A control panel lies sunk behind the flat plastic side skirt of a service robot. Please design the surround that closes the space between the skirt's opening and the panel, so that fingers and dirt stay out of the inside.

All sizes start at the skirt's inner face, on the middle of its opening.
- The opening is 176 by 86 mm (long side fore and aft), with 10 mm corners.
- The panel is parallel to the skirt, 28 mm further in. It is steel sheet, reaches 90 mm forward and aft of the middle and 44 mm above it, and is bent at its foot 71 mm below it. Its controls fill a field from 80 mm forward to 74 mm aft, and 33 mm up and down.
- A steel frame lies against the skirt's inner face. Its window is 240 by 120 mm, with its middle 18 mm forward of the opening's.

The surround comes off with the skirt while the panel stays. It bears only the touch of hands. Indoors, 60 a year.

At 60 a year a tool for this shape would not pay, so I have it sintered in black PA12, which needs no paint.

It is a funnel with 2.5 mm walls. The mouth repeats the opening, 176 by 86 mm with 10 mm corners, so no step shows. Inward it narrows to 168 by 76 mm, which still leaves 4 mm beside the isolator's end of the controls and 5 mm above and below them.

It is 26 mm deep, which leaves 2 mm to the panel. A gap of 0.5 mm would be too little: the funnel's upper edge lies 112 mm above the panel's bend, where half a degree moves the panel 1 mm, and the funnel would then press on it before the skirt sits on its own screws. The 2 mm takes up the bend and the play of the screws, and still keeps fingers out, but not dirt. So a strip of soft foam, 10 mm wide and 2 mm thick, is stuck round the outside of the funnel's inner end, standing 4 mm past it. It measures 177 by 85 mm there, so it meets the panel all round, and it gives way where the bend brings the panel nearer. The skirt comes off without undoing any control.

A flange 8 mm wide and 2.5 mm thick surrounds the mouth and is bonded to the skirt's back, so no screws show. It measures 192 by 102 mm and lies inside the steel frame's window, with 6 mm to spare at its rear end.

The model, in CadQuery, without the foam strip:

```python
"""Switch well. Bonded behind the right skirt."""

import cadquery as cq

CUP_WALL = 2.5
SWITCH_RECESS = 28
SWITCH_WELL, SWITCH_MOUTH, SWITCH_FLANGE, SWITCH_WELL_R = (168, 76), (176, 86), 8, 10

depth = SWITCH_RECESS - 2  # room for the panel's bend and the play of its screws; a foam strip closes it


def outline(size, wall):
    width, height = size
    return (
        cq.Sketch()
        .rect(width + 2 * wall, height + 2 * wall)
        .vertices()
        .fillet(SWITCH_WELL_R + wall)
    )


def well(wall):
    mouth = outline(SWITCH_MOUTH, wall)
    end = outline(SWITCH_WELL, wall).moved(cq.Location(cq.Vector(0, 0, depth)))
    return cq.Workplane("XY").placeSketch(mouth, end).loft(ruled=True)


flange = cq.Workplane("XY").placeSketch(outline(SWITCH_MOUTH, SWITCH_FLANGE)).extrude(CUP_WALL)

result = flange.union(well(CUP_WALL)).cut(well(0))
```
